Please design the fork that joins a robot's shoulder-pitch shaft to its shoulder-roll servo. Datum: where the two axes cross. x runs along the roll axis, z along the pitch axis toward the arm, y up.

- Pitch shaft: flat head, 40 across, face at z = -28. Four M4 threads at (±10.6, ±10.6); two 3 mm dowels, 4 proud, at (-14.1, 5.1) and (13.2, -4.8).
- Servo horn: face at x = 28. Four M3 threads at 45° on a 14 circle; 3 mm dowels at y = 8 and y = -7, pushed in from outside through the fork.
- Far side: a support bearing, 13 across, from x = -27.2 to -31.2, put in from outside and bonded to the fork.
- The servo's case swings 20 from the roll axis on the shaft's side.
- A shell turns round it all: stay within a 43 radius of the datum.

Either servo can stall at 15 N m. Indoor use, 60 a year.

The roll servo's stall torque enters at one leg and must reach the shaft's head through the web, which it twists. The web is 30 wide and 5 thick, and two screw holes narrow it to 21: about 15,000 / (0.28 x 21 x 25) = 102 MPa, where 6061-T6 yields in shear at some 160. A 5 mm web also leaves 3 between its inner face and the swinging case, enough for low screw heads.

The legs are 4 thick and 56 apart inside, from the horn's face to the same distance on the other side. They run 13 past the roll axis, which leaves 6.5 of metal round the bearing.

I mill it from solid, turn it for the holes in web and legs, then ream the bearing's seat to 13.03. Inside corners have a 5 radius. The outer corners have 7: left sharp, they would reach 45 from the datum and foul the shell; rounded, they reach 42.4.

The dowel holes are 3.02, all round, so their positions must be held closely.

The model, in build123d:

```python
"""Shoulder yoke. Here z = 0 is the pitch shaft's face; the brief's datum, where the axes cross, lies at z = 28."""

import math
from collections import namedtuple
from functools import cache
from build123d import *

CLEAR = {2: 2.4, 2.5: 2.9, 3: 3.4, 4: 4.5, 5: 5.5, 6: 6.6, 8: 9, 10: 11}  # ISO 273, medium
X, Y, Z = Vector(1, 0, 0), Vector(0, 1, 0), Vector(0, 0, 1)
Servo = namedtuple("Servo", "nose tail width depth horn pcd screw holes bolt dowel")
LARGE = Servo(15, 50, 30, 46, 28, 14, 3, [(-25, 10.5), (-25, -10.5), (-45, 10.5), (-45, -10.5)], 3, (3, 8))
HORN_Z = 5
Cartridge = namedtuple("Cartridge", "servo bearing bore outside ring span radius tail neck head head_h hollow pcd screw side groove")
BIG = Cartridge(LARGE, "6805", 25, 37, 28.8, 28, 30, 10, 12, 40, 7, 20.5, 30, 4, 15, 23.9)
DOWEL_PLAY = 0.02
DOWEL_ANGLE = 70
FORK_BEARING = (5, 13, 4, 7.4)
IDLER_PLAY = 0.03
SHOULDER_WEB = 23
YOKE_W, YOKE_WEB, YOKE_LEG = 30, 5, 4  # the milled shoulder yoke


def both(points):
    """Points with their mirror images across x = 0."""
    return [*points, *((-p[0], *p[1:]) for p in reversed(points) if p[0])]


def polar(radius, angles):
    return [(radius * math.cos(math.radians(a)), radius * math.sin(math.radians(a))) for a in angles]


def bolt_circle(pcd):
    return polar(pcd / 2, (45, 135, 225, 315))


def outline(points, radius=0.0):
    """A face through corners (x, y) or (x, y, corner radius), looking up."""
    twice_area = sum(a[0] * b[1] - b[0] * a[1] for a, b in zip(points, points[1:] + points[:1]))
    points = points if twice_area > 0 else points[::-1]
    face = Face(Wire.make_polygon([p[:2] for p in points]))
    for x, y, *own in points:
        if r := (own[0] if own else radius):
            face = face.fillet_2d(r, [face.vertices().sort_by_distance((x, y, 0))[0]])
    return face


def turned(profile):
    """A solid of revolution about z through (radius, z)."""
    return Solid.revolve(Plane.XZ * outline(profile), 360, Axis.Z)


def facing(at, way):
    """A place whose z points along way."""
    return Location(Plane(at, z_dir=way))


Bore = namedtuple("Bore", "at way d depth thread thread_depth reamed", defaults=(0, 0, False))


def drilled(at, way, d, depth, reamed=False):
    return Bore(Vector(at), Vector(way), d, depth, reamed=reamed)


def cutters(holes):
    """What drill and tap take away: the drill's point stays, and threads are plain."""
    out = []
    for hole in holes:
        r, thread = hole.d / 2, [(hole.thread / 2, hole.thread_depth), (hole.d / 2, hole.thread_depth)] if hole.thread else []
        mouth = (hole.thread or hole.d) / 2
        out.append(facing(hole.at, hole.way) * turned([(0, -0.5), (mouth, -0.5), *thread, (r, hole.depth), (0, hole.depth + 0.6 * r)]))
    return out


def horn_dowels(servo):
    """Two dowels centre the horn and carry its torque; their radii differ, so that it fits one way only."""
    return [(servo.pcd / 2 + 1, 0), (-servo.pcd / 2, 0)] if servo.dowel else []


def head_dowels(size, turn=0):
    """Likewise between the shaft's head and the link, in whose frame the shaft is turned so far."""
    return [polar(size.pcd / 2 - k, [DOWEL_ANGLE + 180 * k + turn])[0] for k in (0, 1)]


def head_dowel_holes(size, turn, depth, at=(0, 0, 0)):
    return [drilled(Vector(at) + (x, y, 0), Z, size.servo.dowel[0] + DOWEL_PLAY, depth, reamed=True) for x, y in head_dowels(size, turn)]


def yoke_inside(servo):
    """Half the width between a yoke's legs."""
    return servo.depth / 2 + HORN_Z


def yoke_holes(servo, z, leg, nose):
    """The horn is screwed to the leg on +x, with its own x along nose, and the dowels slide through; the support bearing is bonded into the other. The axis lies at z."""
    x = yoke_inside(servo) + leg
    horn = [drilled((x, y, z + dz), -X, CLEAR[servo.screw], leg + 2) for y, dz in bolt_circle(servo.pcd)]
    dowels = [drilled(Vector(x, 0, z) + nose * u, -X, servo.dowel[0] + DOWEL_PLAY, leg + 2, reamed=True) for u, _ in horn_dowels(servo)]
    return horn + dowels + [drilled((-x, 0, z), X, FORK_BEARING[1] + IDLER_PLAY, leg + 2, reamed=True)]


def shoulder_yoke_face():
    """Seen from above. The web takes the roll servo's whole torque in torsion."""
    inner, tip = yoke_inside(LARGE), YOKE_WEB + SHOULDER_WEB + 13
    return outline(both([(inner + YOKE_LEG, 0, 7), (inner + YOKE_LEG, tip, 1), (inner, tip, 1), (inner, YOKE_WEB, 5)]))


def shoulder_yoke_holes():
    web = [drilled((x, y, 0), Z, CLEAR[BIG.screw], YOKE_WEB + 2) for x, y in bolt_circle(BIG.pcd)] + head_dowel_holes(BIG, 90, YOKE_WEB + 2)
    return yoke_holes(LARGE, YOKE_WEB + SHOULDER_WEB, YOKE_LEG, Y) + web


@cache
def make_shoulder_yoke():
    with BuildPart() as yoke:
        extrude(Plane.XZ * shoulder_yoke_face(), YOKE_W / 2, both=True)
        add(cutters(shoulder_yoke_holes()), mode=Mode.SUBTRACT)
    return yoke.part


result = make_shoulder_yoke()
```
